Needed: the carrier for a vehicle's charging contacts, 60 a year. It sits outside on the side skirt and must insulate 48 V at 65 A.

Datum: the plate's middle, on the skirt's outer face. The charger's sprung shoes press on four copper contacts, each 6 mm thick with corners rounded to 6 mm, whose faces must lie 12 mm out. Two power contacts, 160 x 30, are centred 53 mm above and below the middle. Two pilot contacts, 62 x 26, are centred 49 mm to the left and right. Each power contact has M5 screws 64 mm either side of its middle. Each pilot has one, at (-29, -4) and (29, 4). Metal sleeves 8.8 mm across surround these screws, so that the contacts clamp metal on metal.

The frame offers four M8 posts at 104 mm sideways and 53 mm up and down. Their screw heads must stay well behind the contact faces. The skirt is open behind the contacts, over 164 x 136 mm. Its lower edge is 102 mm below the middle and rounded to 20 mm, so the flat face ends 82 mm below the middle. The vehicle's outline is 18 mm out.

Acetal insulates, takes up little moisture and mills cleanly, and 60 plates a year don't justify a mould. The plate is 12 mm thick, so pockets 6 mm deep bring the contacts flush with its front. They are 0.6 mm larger than the contacts.

At 292 x 186 mm it covers the posts and ends above the skirt's lower edge. Its lowest 11 mm overhang the skirt's rounding, with a gap of up to 3.3 mm behind them, and carry no contact. Inside a 12 mm rim, the field round the contacts is milled 2 mm lower, so that a shoe touches copper before plastic.

Plastic creeps under a screw, so nothing relies on clamping it hard. The contact screws get 9 mm holes for their sleeves. At the posts, an 11 mm hole takes a flanged sleeve, and a 15 mm counterbore leaves only 4 mm of plastic under the flange. The M8 button heads then end 2.6 mm behind the contact faces.

The model, in FreeCAD:

```python
"""Charging plate."""

import FreeCAD as App
import Part
from FreeCAD import Vector


def both(size, middle=0):
    return (middle - size, middle + size)


def grid(xs, ys):
    return [(x, y) for x in xs for y in ys]


def opposite(points):
    """The points, and their twins half a turn about the plate's middle."""
    return [*points, *((-x, -y) for x, y in points)]


def on_z(points, z):
    return [Vector(x, y, z) for x, y in points]


UP = Vector(0, 0, 1)
SINK = {6: 11, 8: 15, 10: 18, 12: 20}  # counterbores for ISO 4762 heads
CHARGE = (292, 186)
CHARGE_FIELD = (268, 162)
CHARGE_T = 12
CHARGE_HOLES, CHARGE_SLEEVE = grid(both(104), both(53)), (8.4, 10.8, 14.5, 4)  # bore, outside, flange, length under it
LONG_CONTACT, SHORT_CONTACT, CONTACT_T = (160, 30), (62, 26), 6
LONG_CONTACT_AT, SHORT_CONTACT_AT, CONTACT_SCREW = grid((0,), both(53)), grid(both(49), (0,)), 64
PILOT_SCREW = (20, -4)  # each pilot contact is screwed at its inner end
PILOT_SCREWS = opposite([(SHORT_CONTACT_AT[0][0] + PILOT_SCREW[0], PILOT_SCREW[1])])
CONTACT_SLEEVE = (5.3, 8.8, CHARGE_T - CONTACT_T)  # contact, sleeve and terminal are clamped metal on metal


def moved(points, x, y):
    return [(a + x, b + y) for a, b in points]


def pocket(w, h, r, depth, x=0, y=0):
    """A block with rounded corners, from the plate's top down to depth."""
    box = Part.makeBox(w, h, depth, Vector(x - w / 2, y - h / 2, CHARGE_T - depth))
    upright = [e for e in box.Edges if e.BoundBox.ZLength > depth / 2]
    return box.makeFillet(r, upright)


def bores(points, way, d, depth):
    """Round holes into the face that looks along way."""
    return [Part.makeCylinder(d / 2, depth, p, way * -1) for p in points]


def contact_screws():
    return [*(p for place in LONG_CONTACT_AT for p in moved(grid(both(CONTACT_SCREW), (0,)), *place)), *PILOT_SCREWS]


part = Part.makeBox(*CHARGE, CHARGE_T, Vector(-CHARGE[0] / 2, -CHARGE[1] / 2, 0))
part = part.cut(pocket(*CHARGE_FIELD, 8.5, 2))
for (w, h), places in ((LONG_CONTACT, LONG_CONTACT_AT), (SHORT_CONTACT, SHORT_CONTACT_AT)):
    part = part.cut([pocket(w + 0.6, h + 0.6, 6.3, CONTACT_T, x, y) for x, y in places])
part = part.cut(bores(on_z(contact_screws(), CHARGE_T), UP, CONTACT_SLEEVE[1] + 0.2, CHARGE_T))
part = part.cut(bores(on_z(CHARGE_HOLES, CHARGE_T), UP, CHARGE_SLEEVE[1] + 0.2, CHARGE_T))
part = part.cut(bores(on_z(CHARGE_HOLES, CHARGE_T), UP, SINK[8], CHARGE_T - CHARGE_SLEEVE[3]))

result = part.removeSplitter()
Part.show(result)
```
